Datum: the lock pin's axis, z = 0; y = 0 is the middle of the bar, rearward positive.

- Sliding body of a chair's armrest, between a fixed steel bar and the pad.
- Bar: 50 x 6 mm, upright. At the highest setting its top is at z = 31. At the lowest, its bend starts at z = -71.
- Latch: one 4 mm leg each side of the bar, out to 7.5 mm from its middle, swinging forward 8.5 mm. They hang from a 6 x 28 mm pivot pin at y = 8, z = 120. A 12 mm wide finger button comes out in front between z = 87 and 104 and lifts 4 mm.
- Lock pin: 6 x 14 mm at y = 8, fitted from the side.
- Pad: sits on top, with 4.2 mm screws from below at y = -59 and 50; its rim is at z = 114.
- Load: 200 N sideways at z = 132. The pivot pin takes the downward load.
- 60,000 a year.

The sideways push decides the shape. The farther apart the guides, the less force and rattle, and the bar allows 102 mm. I put the foot at z = -59 and the upper guides at z = 31, which is 90 mm apart. The upper guide then takes 200 x 191 / 90 = 424 N.

Both guides have 0.2 mm of play a side. The ribs lean in toward their tops, so the mould's draft doesn't loosen the upper fit.

The shell has 2.5 mm walls and grows from 19 x 58 mm at the foot to 25.5 x 85 at the top, where the latch needs room. A 40 mm wide flange carries the pad. A shallow groove across the top cradles the pivot pin, which the pad then shuts in.

The front window is 13.2 mm wide for the button. A 6.5 mm hole in one side lets the lock pin in.

PA6-GF30, injection moulded, gives stiff guides and makes all this in one piece; only the pin's hole is drilled.

The part in CadQuery (millimetres):

```python
"""Arm sleeve. Here z = 0 is its foot, so the lock pin's axis is at z = 59."""

from math import radians, tan
import cadquery as cq

BRACKET_W = 50
BRACKET_T = 6
BRACKET_TOP = 155
GUIDE_PLAY = 0.2
NOTCH_PITCH, NOTCHES = 13, range(-1, 6)
LATCH_PIVOT = (8, 179)
LATCH_PIN = (8, 59)
DOWEL_D = 6
SLEEVE_ROWS = [(0, 19, -29, 29), (163, 24.5, -43, 32), (177, 25.5, -44, 41)]  # height, width, front, rear
SLEEVE_WALL, SLEEVE_TOP, SLEEVE_PANEL, TRIGGER_SILL = 2.5, SLEEVE_ROWS[-1][0], 0.7, 145
GUIDE_L = BRACKET_TOP - NOTCHES[-1] * NOTCH_PITCH
PAD_Z = 173
PAD_SCREWS = [(0, -59), (0, 50)]
DRAFT = tan(radians(0.6))


def oblong(x0, x1, y0, y1, z, r=0, inset=0.0):
    """A rectangle at height z, with corners of radius r, moved inward by inset."""
    sketch = cq.Sketch().rect(x1 - x0 - 2 * inset, y1 - y0 - 2 * inset)
    if r:
        sketch = sketch.vertices().fillet(max(r - inset, r / 8))
    return sketch.moved(cq.Location(cq.Vector((x0 + x1) / 2, (y0 + y1) / 2, z)))


def prism(sides, z0, z1, r=0, draft=0.0):
    """The outline raised from z0 to z1; it shrinks by draft for each mm of the way."""
    ends = oblong(*sides, z0, r), oblong(*sides, z1, r, draft * abs(z1 - z0))
    return cq.Workplane("XY").placeSketch(*ends).loft(ruled=True)


def sleeve_body(inset=0.0):
    rows = [oblong(-w / 2, w / 2, front, rear, max(z, inset), 5, inset) for z, w, front, rear in SLEEVE_ROWS]
    return cq.Workplane("XY").placeSketch(*rows).loft(ruled=True)


SLEEVE_FLANGE, TRIGGER_WINDOW = (-20, 20, PAD_SCREWS[0][1] - 8, PAD_SCREWS[1][1] + 8), (-6.6, 6.6, -51, -30)


def guide_reliefs():
    """The guide ribs lean in toward their tops, so that the bracket is held closely both there and in the foot's slot."""
    x, y = (size / 2 + GUIDE_PLAY + GUIDE_L * DRAFT for size in (BRACKET_T, BRACKET_W))
    return [
        prism(relief, 0, GUIDE_L, draft=DRAFT).rotate((0, 0, 0), (0, 0, 1), a)
        for a in (0, 180)
        for relief in ((-x, x, 17.8, 22.2), (-0.4, 4, 20, y))
    ]


def sleeve_blank():
    x, y, floor = BRACKET_T / 2 + GUIDE_PLAY, BRACKET_W / 2 + GUIDE_PLAY, 4
    (foot, foot_w, *_), (neck, neck_w, *_) = SLEEVE_ROWS[:2]

    ribs = prism((-15, 15, -50, 50), 1, floor)
    for rib in ((-15, 15, 18.2, 21.8), (0, 3.6, 24, 50)):
        for a in (0, 180):
            ribs = ribs.union(prism(rib, 1, GUIDE_L, draft=DRAFT).rotate((0, 0, 0), (0, 0, 1), a))
    ribs = ribs.intersect(sleeve_body(1))

    # sunk in the front face, under the trigger
    foot_x, neck_x = foot_w / 2 - 5.5, neck_w / 2 - 6
    panel = (
        cq.Workplane("XZ")
        .polyline([(foot_x, foot), (neck_x, neck), (-neck_x, neck), (-foot_x, foot)])
        .close()
        .extrude(60)
        .cut(sleeve_body().translate((0, SLEEVE_PANEL, 0)))
    )

    part = (
        sleeve_body()
        .cut(panel)
        .union(prism(SLEEVE_FLANGE, SLEEVE_TOP, PAD_Z, r=5, draft=DRAFT))
        .cut(sleeve_body(SLEEVE_WALL))
        .union(ribs)
        .cut(prism((-x, x, -y, y), 0, floor))
    )
    for relief in guide_reliefs():
        part = part.cut(relief)
    part = part.cut(prism(TRIGGER_WINDOW, TRIGGER_SILL, SLEEVE_TOP, draft=-DRAFT))

    # cradle for the latch's pivot
    cradle = cq.Workplane("YZ").center(*LATCH_PIVOT).circle((DOWEL_D + 0.1) / 2).extrude(100, both=True)
    screws = cq.Workplane("XY", origin=(0, 0, SLEEVE_TOP)).pushPoints(PAD_SCREWS).circle(2.3).extrude(-5)
    return part.cut(cradle).cut(screws)


# way in for the lock pin
pin_way = cq.Workplane("YZ", origin=(6, *LATCH_PIN)).circle(DOWEL_D / 2 + 0.25).extrude(8)

result = sleeve_blank().cut(pin_way)
```
